Oil has to flow between a counterbalance cylinder and the manifold that carries its gas vessels. Both belong to one rigid unit, so the pipe's ends never move against each other.

Take the eye at the cylinder's rear as origin, with lengths along the cylinder and heights from its axis.
- Port: at −387, a 12.8 mm hole drilled straight down through the wall of the barrel. The barrel's outside is at 50.8 high and its bore there at 41.25. The piston's seal passes close by, so nothing may stand into the bore.
- Manifold: a cutting-ring union for 12.7 mm pipe, 106 high, facing the port. The pipe stops at +97.
- Two gas vessels, 92 mm across, lie along the cylinder, 150 high and 55 to either side.
- Pressure: 130 bar in use, 210 bar at the burst disc.
- 100 a year.

One bend is enough, as the port looks up and the union lies level. I use steel hydraulic tube, 12.7 mm outside with a 1.6 mm wall. At the burst disc's 210 bar its hoop stress is 21 MPa × 12.7 / 3.2 = 83 MPa. S235 bears that and can be welded to the barrel.

The pipe rises from 42 mm, which puts it 8.8 mm into the barrel's wall and stops it 0.75 mm short of the bore. The piston's seal can't touch it.

The bend has a 32 mm radius, two and a half diameters, which a normal bending tool makes without flattening the tube. It leaves 23 mm of straight pipe above the barrel for the weld. The long leg is straight, so the cutting ring gets a round, true end. It passes 18 mm from each gas vessel.

The blank is about 534 mm long: 32 straight, 50 in the bend and 452 straight.

CAD program (OpenSCAD, mm):

```openscad
// Oil pipe.

$fn = 192;
eps = 0.01;

BARREL_PORT = 332;
BLOCK_X = [-55, 105];
PIPE_Z = 106;
PIPE_D = 12.7;
PIPE_WALL = 1.6;
PIPE_R = 32;
PIPE_START = [BLOCK_X[0] - BARREL_PORT, 0, 42];
PIPE_END = BLOCK_X[1] - 8;

BEND = [PIPE_START[0] + PIPE_R, 0, PIPE_Z - PIPE_R];  // centre of the bend

// Round bar along the pipe's path, longer by extra at both ends
module rod(d, extra = 0) {
    // Riser
    translate(PIPE_START - [0, 0, extra])
        cylinder(d = d, h = BEND[2] - PIPE_START[2] + extra + eps);

    // Bend
    translate(BEND)
        rotate([90, 0, 0])
            rotate([0, 0, 90])
                rotate_extrude(angle = 90)
                    translate([PIPE_R, 0])
                        circle(d = d);

    // Long run
    translate([BEND[0] - eps, 0, PIPE_Z])
        rotate([0, 90, 0])
            cylinder(d = d, h = PIPE_END - BEND[0] + extra + eps);
}

difference() {
    rod(PIPE_D);
    rod(PIPE_D - 2 * PIPE_WALL, extra = 1);
}
```
